In the foot of a pipette, eight tip carriers slide on two guide rods. This part holds the rods and the mechanism around them. Coordinates in mm: x and y from the row's centre, y lengthwise, z up from the fittings' ends.

- Rods: 3.97 thick, 121.2 long, parallel at x ±6.5, z 32.2.
- Carriers: towers 6.4 square pass down at x 0, out to y ±49.7; bushes reach y ±56.7.
- Loads: 60 N upward on the rods in all; 20 N sideways on one carrier at z 0, which the rods shouldn't take alone.
- Racks slide at z 26.5. Their pinion turns on a fixed 2 mm pin at x 8.5, y 0.
- Ejector legs, 2 × 3.6, pass at y ±57.2. Springs round them, 5.4 outside, stand at z 26.4.
- Body ribs hold the part at y 0 and ±59, within x ±11.1 and z 23.9–35.9.
- The ejector bar below reaches z 23.6.

4,000 a year.

Racks, springs and pinion all need a floor at about the same height, so the track is a flat plate with a post at each corner for the rods. I mould it in PBT with 30% glass, which is stiff and takes up little water, so the rods keep their distance.

The plate is 2.4 mm thick. Its long slot is 6.7 mm wide, so a knocked carrier leans on the slot's edge after 0.15 mm and the rods don't carry the blow alone.

Each post is 7.4 × 3.4 mm and takes about a quarter of the loading force, 15 N. It leaves 1.6 mm of plastic above the rod. I set the posts 0.2 mm outside the rods' axes, which gives the ejector springs 0.3 mm of room instead of 0.1 mm.

The rod holes are drilled after moulding, all in one jig, so that the rods lie parallel. At 4 mm they leave 0.03 mm for a retaining compound. The pinion's pin is pressed into a hole of 1.98 mm.

CAD program (FreeCAD, mm):

```python
"""Track. Its posts hold the guide rods. Its floor carries racks and pinion and guides the yoke's legs; the slot backs the carriers against a knock."""

import math

import FreeCAD as App
import Part
from FreeCAD import Vector

CHANNELS = 8
PITCH = 14.2
ROW = [((CHANNELS - 1) / 2 - i) * PITCH for i in range(CHANNELS)]
DRAFT = 0.7
TRACK_Z = 24
TRACK_FLOOR = 2.4
TRACK_W = 22
TRACK_L = 121.6
TRACK_POST = 3.4
TRACK_TOP = 35.8
GUIDE_D = 4
GUIDE_X = 6.5
GUIDE_Z = 32.2
PLAY = 0.2
TOWER = 6.4
PINION_X = 8.5
GEAR_Z = TRACK_Z + TRACK_FLOOR + 0.1
DOWEL_SEAT = 1.98
LEG_Y = 57.2
LEG_W = 3.6
YOKE_T = 2


def lengthwise(side):
    """The place of the right (1) or left (-1) guide rod, with its axis along Y."""
    return App.Placement(Vector(side * GUIDE_X, 0, GUIDE_Z), App.Rotation(Vector(1, 0, 0), -90))


def rounded_rectangle(centre, width, length, radius):
    """A level wire around centre, with rounded corners."""
    x, y = width / 2 - radius, length / 2 - radius
    corners = [(x, y), (-x, y), (-x, -y), (x, -y)]
    edges = []
    for i, (cx, cy) in enumerate(corners):
        nx, ny = corners[(i + 1) % 4]
        out = [Vector(0, radius, 0), Vector(-radius, 0, 0), Vector(0, -radius, 0), Vector(radius, 0, 0)][i]
        edges.append(Part.makeCircle(radius, centre + Vector(cx, cy, 0), Vector(0, 0, 1), 90 * i, 90 * (i + 1)))
        edges.append(Part.makeLine(centre + Vector(cx, cy, 0) + out, centre + Vector(nx, ny, 0) + out))
    return Part.Wire(edges)


def opening(y, width, length):
    """A cutter through the floor, centred on x = 0 and y."""
    return Part.makeBox(width, length, TRACK_FLOOR + 2, Vector(-width / 2, y - length / 2, TRACK_Z - 1))


def post(x, y):
    """A drafted post on the floor."""
    height = TRACK_TOP - TRACK_Z - TRACK_FLOOR
    inset = height * math.tan(math.radians(DRAFT))
    foot = rounded_rectangle(Vector(x, y, TRACK_Z + TRACK_FLOOR), 7.4, TRACK_POST, 0.5)
    top = rounded_rectangle(Vector(x, y, TRACK_TOP), 7.4 - 2 * inset, TRACK_POST - 2 * inset, 0.5 - inset)
    return Part.makeLoft([foot, top], True, True)


drilled = True

outline = rounded_rectangle(Vector(0, 0, TRACK_Z), TRACK_W, TRACK_L, 1)
track = Part.Face(outline).extrude(Vector(0, 0, TRACK_FLOOR))
track = track.cut(opening(0, TOWER + 0.3, 2 * ROW[0] + TOWER + 0.3))
for s in (1, -1):
    track = track.cut(opening(s * LEG_Y, YOKE_T + PLAY, LEG_W + PLAY))

post_x = (2 * GUIDE_X + 0.4) / 2
post_y = (TRACK_L - TRACK_POST - 0.2) / 2
track = track.multiFuse([post(i * post_x, j * post_y) for i in (1, -1) for j in (1, -1)]).removeSplitter()

if drilled:
    rod = Part.makeCylinder(GUIDE_D / 2, TRACK_L, Vector(0, 0, -TRACK_L / 2))
    for s in (1, -1):
        track = track.cut(rod.transformed(lengthwise(s).toMatrix()))
    track = track.cut(Part.makeCylinder(DOWEL_SEAT / 2, TRACK_FLOOR + 2, Vector(PINION_X, 0, GEAR_Z + 1), Vector(0, 0, -1)))

result = track
Part.show(result)
```
